- Top of a vertical slide: takes the ball nut's thrust and carries the motor that turns a shaft.
- Datum: ball screw axis; seen from the front, x right, y to the rear, z up; underside at z 0.
- Ball nut from above: 24 mm body, four M4 on a 32 mm circle. Thrust 150 N, 600 N at peak.
- Slide plate below at y -21 to -13: M4 at x ± 41, y -17. Bearing housing below: M4 at x -42 and -12, y -49.
- Shaft at (-27, -37); its upper bearing, 24 mm outside, must be kept down.
- Motor below at (30.9, -46.2): 22 mm pilot, M3 on a 31 mm square; moves 4 mm toward the shaft and 1 mm away for its belt.
- M8 x 1 switch at (-27, -63); 10 mm cable bush at (0, -62.5); M3 guard posts at (51, -46) and (26, -20).
- Behind: a fixed channel 52 mm wide, floor at y 16. A home switch flush with it senses metal within 2 mm at x -20; a stop post stands at x 20.
- Guide rails beside the channel, 35 to 47 mm from the middle, reach forward to y -8. The hood leaves room to x ± 57.8 and, in front, to y -71.8.
- 240 a year.

Nut, bearing and motor all meet in one plane, so one plate of 6061, 8 mm thick and milled on both faces, joins them. It is 111 mm wide and 85 mm deep.

A tongue 50.6 mm wide reaches into the channel and carries the nut. Its rear edge stops 1 mm short of the channel's floor, where it trips the home switch, and its underside lands on the stop post. At the tongue's root, holes leave about 32 mm of width. The peak thrust acts 11 mm away: 6.6 N m on 32 x 8 mm gives about 20 MPa.

The hole over the shaft is 21 mm, so its rim overlaps the bearing's outer ring by 1.5 mm and holds it down. The motor's pilot and screws sit in slots that point at the shaft, so the belt can be slipped on and tensioned. Screw heads to housing and slide plate are sunk 4.2 mm, clear of the belt drive above.

The model, in FreeCAD:

```python
"""Z shelf. The brief's origin lies at (0, 412, 242)."""

import math
import FreeCAD as App
import Part
from FreeCAD import Vector

CLEAR = {3: 3.4, 4: 4.5, 5: 5.5, 6: 6.6}
COUNTERBORE = {3: 6.5, 4: 8, 5: 9.5}
RAILS = {12: (12, 8, 10, 25, 13, 3, 27, 34.7, 21.7, 15, 20, 3.5), 15: (15, 10, 12.6, 40, 16, 4, 32, 42.1, 26.7, 20, 25, 4)}
SHELF_SINK = 4.2
PLATE_T = 8
NEMA17_SCREWS = 31
NEMA17_PILOT = 22
CHANNEL_FLOOR = 4
HOOD_Y = (335, 432)
BACK_Y = (412, HOOD_Y[1])
CHANNEL_W = 52
CHANNEL_Y = BACK_Y[1] - CHANNEL_FLOOR
SCREW_Y = 412
NUT_PCD = 32
SLIDE_W, SLIDE_Z = 111, (158, 242)
SLIDE_Y = (BACK_Y[0] - RAILS[12][4] - PLATE_T, BACK_Y[0] - RAILS[12][4])
SHELF_TOP, SHELF_Y = SLIDE_Z[1] + PLATE_T, 342
R_X = -27
R_Y = 375
R_BEARING = (12, 24, 6)
SHELF_ON_HOUSING, SHELF_ON_PLATE = [(R_X - 15, 363), (R_X + 15, 363)], [(-41, 395), (41, 395)]
R_CENTRES = 58.6
R_MOTOR_ANGLE = -9
R_TAKE_UP = (4, 1)
R_MOTOR = (R_X + R_CENTRES * math.cos(math.radians(R_MOTOR_ANGLE)), R_Y + R_CENTRES * math.sin(math.radians(R_MOTOR_ANGLE)))
R_SWITCH_Y = 349
SHELF_WAY = (0, 349.5, 10)
GUARD_POSTS = [(51, 366), (26, 392)]


def grid(dx, dy, x=0, y=0):
    return [(x + i * dx / 2, y + j * dy / 2) for i in (-1, 1) for j in (-1, 1)]


def mirrored(half):
    """A symmetric outline from its half."""
    return half + [(-x, y) for x, y in half[::-1]]


def drilled(points, d, depth):
    """Holes down from the shelf's top."""
    return [Part.makeCylinder(d / 2, depth, Vector(x, y, SHELF_TOP - depth)) for x, y in points]


def counterbored(points, size, sink, depth):
    heads = drilled(points, COUNTERBORE[size], sink)
    shanks = drilled(points, CLEAR[size], depth)
    return [head.fuse(shank) for head, shank in zip(heads, shanks)]


def slots(places, take_up, width, depth, rotation=0):
    """Slots that reach take_up[0] back from each place and take_up[1] on, along the angle of rotation."""
    back, on = take_up
    r = width / 2
    outline = Part.Wire([
        Part.LineSegment(Vector(-back, -r, 0), Vector(on, -r, 0)).toShape(),
        Part.Arc(Vector(on, -r, 0), Vector(on + r, 0, 0), Vector(on, r, 0)).toShape(),
        Part.LineSegment(Vector(on, r, 0), Vector(-back, r, 0)).toShape(),
        Part.Arc(Vector(-back, r, 0), Vector(-back - r, 0, 0), Vector(-back, -r, 0)).toShape(),
    ])
    slot = Part.Face(outline).extrude(Vector(0, 0, depth))
    turn = App.Rotation(Vector(0, 0, 1), rotation)
    return [slot.transformed(App.Placement(Vector(x, y, SHELF_TOP - depth), turn).toMatrix()) for x, y in places]


NUT_SCREWS = grid(NUT_PCD * math.sqrt(0.5), NUT_PCD * math.sqrt(0.5), 0, SCREW_Y)

half, tongue = SLIDE_W / 2, CHANNEL_W / 2 - 0.7
outline = [Vector(x, y, SLIDE_Z[1]) for x, y in mirrored([(half, SHELF_Y), (half, SLIDE_Y[1] + 2), (tongue, SLIDE_Y[1] + 2), (tongue, CHANNEL_Y - 1)])]
shelf = Part.Face(Part.makePolygon(outline + outline[:1])).extrude(Vector(0, 0, PLATE_T))
corners = [e for e in shelf.Edges if e.BoundBox.ZLength > PLATE_T / 2 and e.CenterOfMass.y < SCREW_Y]
shelf = shelf.makeFillet(6.5, corners)

cuts = slots(grid(NEMA17_SCREWS, NEMA17_SCREWS, *R_MOTOR), R_TAKE_UP, CLEAR[3], PLATE_T, R_MOTOR_ANGLE)  # the motor slides to tension its belt
cuts += slots([R_MOTOR], R_TAKE_UP, NEMA17_PILOT + 0.4, PLATE_T, R_MOTOR_ANGLE)
cuts += drilled(GUARD_POSTS, 3, PLATE_T)
cuts += drilled([(R_X, R_Y)], R_BEARING[1] - 3, PLATE_T)  # its rim keeps the upper bearing down
cuts += drilled([(0, SCREW_Y)], 24.5, PLATE_T)
cuts += drilled(NUT_SCREWS, 4, PLATE_T)
cuts += drilled([(R_X, R_SWITCH_Y)], 8, PLATE_T)
cuts += drilled([SHELF_WAY[:2]], SHELF_WAY[2], PLATE_T)  # cables
cuts += counterbored(SHELF_ON_HOUSING + SHELF_ON_PLATE, 4, SHELF_SINK, PLATE_T)

result = shelf.cut(cuts).removeSplitter()
Part.show(result)
```
